- What it does: when power fails, a pin rises into this part's path and stops it. Friction then stops the motor shaft on which it sits.
- Hub: 34.95 mm in diameter; the part must turn on it when the brake slips.
- A friction washer lies on each face, 48 mm outside, pressed on with 190 N.
- Pin: centre 47.5 mm from the shaft's axis, head 9 mm in diameter and 2.5 thick. Drawn back, its top is 1 mm under the part's lower face; it rises by 3 mm.
- Three fixed posts reach in to a radius of 46.1 mm at the same height. They are screwed-in hexagons, 5 mm across flats, and a corner may face the shaft.
- Speed when caught: up to 3,030 rpm. Holding torque: up to 2.8 N m.
- The shaft may turn up to a third of a turn before it is caught.
- Runs dry; oil or rust would change the friction.
- Quantity: 18,000 a year.

The pin stops this part dead from 3,030 rpm, so its own energy must be small and its points must spring. It is stamped from 0.8 mm hard 301 stainless strip, then tumbled and passivated. It weighs about 8 g and brings about 0.28 J to the pin.

A third of a turn is allowed, so three points are enough, and more would only add inertia. They reach a radius of 45.8 mm. That overlaps the pin's head by 2.8 mm and clears the posts' corners by 0.3 mm, of which the play on the hub takes less than 0.1 mm.

Each point tapers from about 11 mm at the disc to 2.6 mm at its tip, which spreads the bending along it. Holding 2.8 N m puts about 62 N on one point and some 100 MPa in it. The catch itself stresses it far more, and has to be tested. Radii of 6 mm blend the points into the disc.

The disc is 48 mm across, like the washers, and its 35.1 mm bore runs freely on the hub.

CAD program (CadQuery, mm):

```python
"""Large brake star."""

import math

import cadquery as cq

STAR_T = 0.8
STAR_POINTS = 3
STAR_TIP = 2.6


class Module:
    """Sizes that follow from a joint's listed ones."""

    def __init_subclass__(s):
        s.star_r = s.pin_r - 1.7


class Large(Module):
    # brake, encoders and board
    star_seat_r, friction_r, point_w = 17.5, 24, 20
    pin_r = 47.5


s = Large

point = (
    cq.Workplane("XY")
    .polyline([(0, -s.point_w / 2), (s.star_r, -STAR_TIP / 2), (s.star_r, STAR_TIP / 2), (0, s.point_w / 2)])
    .close()
    .extrude(STAR_T)
    .edges("|Z and >X")
    .fillet(0.8)
)

part = cq.Workplane("XY").circle(s.friction_r).extrude(STAR_T)
for k in range(STAR_POINTS):
    part = part.union(point.rotate((0, 0, 0), (0, 0, 1), k * 360 / STAR_POINTS))

# the corners where the points meet the friction disc
part = (
    part.edges("|Z")
    .filter(lambda e: abs(math.hypot(e.Center().x, e.Center().y) - s.friction_r) < 0.01)
    .fillet(s.friction_r / 4)
)

result = part.cut(cq.Workplane("XY").circle(s.star_seat_r + 0.05).extrude(STAR_T))
```
